Rear half of the cover round a hot-melt unit, 401 mm high and open above and below. Datum: unit's middle at its base, seen from behind.

- The front half's edge lies on the middle plane: 447 mm wide at foot and head, 469 at heights 35–168, 531 at 197–226, then 513 narrowing to 503 at 373.
- Posts inside take M4 screws 79 mm behind the middle, at heights 8 and 388, on both sides. Their faces lean 3°.
- A fan 120 mm square, holes 105 mm apart, blows in at x = −70, height 303. Air also leaves low down behind the pump, x = −60.
- An 18 mm knob neck passes the left side, 20 mm behind the middle, height 60.

Inside, a jacketed tank runs at 250 °C. Room: 270 mm to each side, 172 mm to the rear. 120 a year.

At 120 a year an injection tool of this size won't pay, so the shell is vacuum formed over a male tool. Polycarbonate stands the warm air near the tank better than common forming sheet. The wall is drawn as an even 3 mm, but forming thins it: the tool's surface, ends included, is about 2.3 times its footprint, so 3 mm sheet would end near 1.3 mm. Start from 6 mm sheet, blown up before it meets the tool to even the wall; that leaves about 2.6 mm on average.

Forming sets the shape. The sides lean 3°, like the posts, and the bands run straight toward the open edge, so the shell lifts off the tool. Every step in the contour is rounded. The widest band reaches 167 mm behind the middle. Trimmed edges stand back 0.4 mm, to meet the other half and the parts above and below without forcing.

The 138 mm high upper band gives the fan a flat seat that leans 2°. Its grille is 91 holes of 8 mm, 10.6 mm apart, easier to drill than slots in a formed part. Their size keeps fingertips off the blades, which turn about 7 mm behind the outer face: ISO 13857 asks for 5 mm behind round holes of 8 mm, but for 20 mm behind holes of 10 mm. Sixty-one of those would fill the same field and give only 5% more open area. Thirty-five 8 mm holes vent the pump. The 25 mm side hole clears the knob's neck by 3.5 mm. Four 4.5 mm holes take the post screws.

The part in build123d (millimetres):

```python
"""Rear shell. The origin is the unit's middle at its base, x as seen from behind. It is drawn like a front half: -y, here called FRONT, points to the unit's rear."""

import math
from functools import cache
from build123d import *

UP = (0, 0, 1)
LEFT = (-1, 0, 0)
RIGHT = (1, 0, 0)
FRONT = (0, -1, 0)
SIDES = (-1, 1)
CUT = Mode.SUBTRACT
CLEAR = {3: 3.4, 4: 4.5, 5: 5.5, 6: 6.6, 8: 9, 10: 11, 12: 13.5, 16: 17.5}
PANEL_HOLE = 22.5


def grid(dx, dy, x=0, y=0):
    """The four corners of a pattern about (x, y)."""
    return [(x + a * dx / 2, y + b * dy / 2) for a in SIDES for b in SIDES]


def tan(degrees):
    return math.tan(math.radians(degrees))


FAN_PITCH = 105
SHELL, SHELL_R, SHELL_WALL, SHELL_DRAFT, SHELL_H = (436, 250), 20, 3, 3, 401
SHELL_PLAY = 0.4  # at its trimmed edges
CONTOUR = [(0, 0), (0, 19, 12), (11, 35, 15), (11, 168, 25), (30, 193, 8), (42, 197, 8), (42, 226, 6), (33, 235, 6), (28, 373, 7), (0, 379, 4), (0, SHELL_H)]
FACE, FACE_Z, FACE_OUT = (396, 132), 277, 45  # raised field on the front
PANEL_AT = (96, 274)
PANEL_SCREWS, PANEL_WAYS, PANEL_WAY_Z, PANEL_WAY_D = grid(168, 94), (-19, 15.5), -36, 30
SOCKET_AT = (35, 54)
MELTER_FAN_AT, GRILLE_HOLE, GRILLE_PITCH = (70, 303), 8, 10.6  # the fan's x, as seen from the unit's front, and z; then the grille's holes, which keep fingertips off the blades
POST_Y = 85
POST_HOLE = 7
POST_SCREW_Z = 8
TOP_T = 5
TOP_Z = SHELL_H - TOP_T
MANIFOLD_Z = 35
MANIFOLD_H = 50
GALLERY_Y = 20
PUMP_X = 60


def rods(d, spots, way, length, mode=Mode.ADD):
    with Locations(*[Plane(at, z_dir=way).location for at in spots]):
        Cylinder(d / 2, length, align=(Align.CENTER, Align.CENTER, Align.MIN), mode=mode)


def holes(d, spots, way, depth):
    rods(d, spots, way, depth, CUT)


def outline(points):
    """A sketch through corners (u, v), or (u, v, radius)."""
    with BuildSketch() as shape:
        Polygon(*[p[:2] for p in points], align=None)
        for radius in {p[2] for p in points if len(p) > 2 and p[2] > 0}:
            corners = [p[:2] for p in points if p[2:] == (radius,)]
            fillet([v for v in shape.vertices() if any(math.dist((v.X, v.Y), c) < 1e-6 for c in corners)], radius)
    return shape.sketch


def prism(points, start, end, plane=Plane.XY, mode=Mode.ADD):
    """Extrudes an outline from start to end along the plane's normal."""
    extrude(plane.offset(start) * outline(points), end - start, plane.z_dir, mode=mode)


def turns(line):
    """For each corner of an open line: 1 if it turns left, -1 if right, 0 at the ends."""
    cross = [(b[0] - a[0]) * (c[1] - b[1]) - (b[1] - a[1]) * (c[0] - b[0]) for a, b, c in zip(line, line[1:], line[2:])]
    return [0, *[1 if v > 0 else -1 for v in cross], 0]


def beside(line, t):
    """The open line that runs t to the left of this one, with its blend radii."""
    normals = [Vector(a[1] - b[1], b[0] - a[0]).normalized() for a, b in zip(line, line[1:])]
    shifts = [(m + n) * (t / (1 + m.dot(n))) for m, n in zip([normals[0], *normals], [*normals, normals[-1]])]
    return [(p[0] + s.X, p[1] + s.Y, p[2] - t * way if way else 0) for p, s, way in zip(line, shifts, turns(line))]


def flank(side, half, out=0):
    """A place on the shell's drafted side, beside a post, with x square to that side. side: left or right; half: front or rear."""
    corner = Pos(side * (SHELL[0] / 2 - SHELL_R), half * (SHELL[1] / 2 - SHELL_R))
    return corner * Rot(0, 0, side * half * SHELL_DRAFT) * Pos(side * (SHELL_R + out), half * (POST_Y + SHELL_R - SHELL[1] / 2))


SHELL_SCREW_Z = (POST_SCREW_Z, TOP_Z - POST_SCREW_Z)


def shell_screws(side, half):
    return [(flank(side, half) * Pos(0, -half * POST_HOLE, z)).position for z in SHELL_SCREW_Z], Plane(flank(side, half)).x_dir * -side


def shell_form(inset, field, past=0):
    """The solid front half of the shell, inset from its outer face, and run on past its three open edges."""
    contour = beside([(CONTOUR[0][0], -past), *CONTOUR[1:-1], (CONTOUR[-1][0], SHELL_H + past)], inset)
    section = outline([(0, -past), *[(d + SHELL_R, z, r) for d, z, r in contour], (0, SHELL_H + past)])
    x, y = SHELL[0] / 2 - SHELL_R, SHELL[1] / 2 - SHELL_R
    front = Plane((x, -y, 0), x_dir=FRONT, z_dir=LEFT)
    side = Plane(Pos(x, -y) * Rot(0, 0, -SHELL_DRAFT) * Plane.XZ.location)
    long = y + past + 10
    with BuildPart() as form:
        extrude(front * section, x, LEFT)
        revolve(front * section, Axis((x, -y, 0), UP), 90 - SHELL_DRAFT)
        extrude(side * section, long, -side.z_dir)
        end = Vector(x, -y) - side.z_dir * long
        prism([(0, -y), (x, -y), (end.X, end.Y), (0, end.Y)], -past, SHELL_H + past)
        mirror(about=Plane.YZ)
        if field:
            add(raised_field(inset))
        split(bisect_by=Plane.XZ.offset(-past))
    return form.part


def raised_field(inset, lean=30, deep=30):
    shrink = inset / math.cos(math.radians(lean))
    with BuildPart() as field:
        for down in (inset, deep):
            grow = down * tan(lean) - shrink
            with BuildSketch(Plane.XZ.offset(SHELL[1] / 2 + FACE_OUT - down)):
                with Locations((0, FACE_Z)):
                    RectangleRounded(FACE[0] + 2 * grow, FACE[1] + 2 * grow, 14 + grow)
        loft()
        fillet(field.faces().sort_by(Axis.Y)[0].edges(), 7 - inset)
    return field.part


SERVICE_Z, SERVICE_HOLE = MANIFOLD_Z + MANIFOLD_H / 2, 25
BAND_LEAN = math.degrees(math.atan((CONTOUR[7][0] - CONTOUR[8][0]) / (CONTOUR[8][1] - CONTOUR[7][1])))
FAN_SEAT = Pos(-MELTER_FAN_AT[0], (MELTER_FAN_AT[1] - CONTOUR[7][1]) * tan(BAND_LEAN) - CONTOUR[7][0] - SHELL[1] / 2, MELTER_FAN_AT[1]) * Rot(90 - BAND_LEAN, 0, 0)
GRILLE = [(GRILLE_PITCH * (k + row / 2), GRILLE_PITCH * row * math.sin(math.pi / 3)) for row in range(-5, 6) for k in range(-5, 6) if abs(k + row) <= 5]


def shell_half(front):
    with BuildPart() as part:
        add(shell_form(0, front, -SHELL_PLAY))
        add(shell_form(SHELL_WALL, front, 5), mode=CUT)
        for side in SIDES:
            spots, way = shell_screws(side, -1)
            holes(CLEAR[4], spots, way, 2 * SHELL_WALL)
        # for the pressure valve in front, for the filter behind
        holes(SERVICE_HOLE, [(0, -GALLERY_Y, SERVICE_Z)], RIGHT if front else LEFT, SHELL[0])
        if front:
            holes(3.2, [(PANEL_AT[0] + x, 0, PANEL_AT[1] + z) for x, z in PANEL_SCREWS], FRONT, SHELL[1])
            holes(PANEL_WAY_D, [(PANEL_AT[0] + x, 0, PANEL_AT[1] + PANEL_WAY_Z) for x in PANEL_WAYS], FRONT, SHELL[1])
            holes(PANEL_HOLE, [(SOCKET_AT[0], 0, SOCKET_AT[1])], FRONT, SHELL[1])
        else:  # the fan blows in on the motor; its air leaves at the top and by the vents behind the pump
            for d, spots in ((GRILLE_HOLE, GRILLE), (CLEAR[4], grid(FAN_PITCH, FAN_PITCH))):
                holes(d, [(FAN_SEAT * Pos(x, y, 1)).position for x, y in spots], -Plane(FAN_SEAT).z_dir, 2 * SHELL_WALL)
            holes(8, [(-PUMP_X + 18 * k, 0, z) for k in range(-3, 4) for z in (70, 90, 110, 130, 150)], FRONT, SHELL[1])
    return part.part


@cache
def make_rear_shell():
    return shell_half(False)


result = make_rear_shell()
```
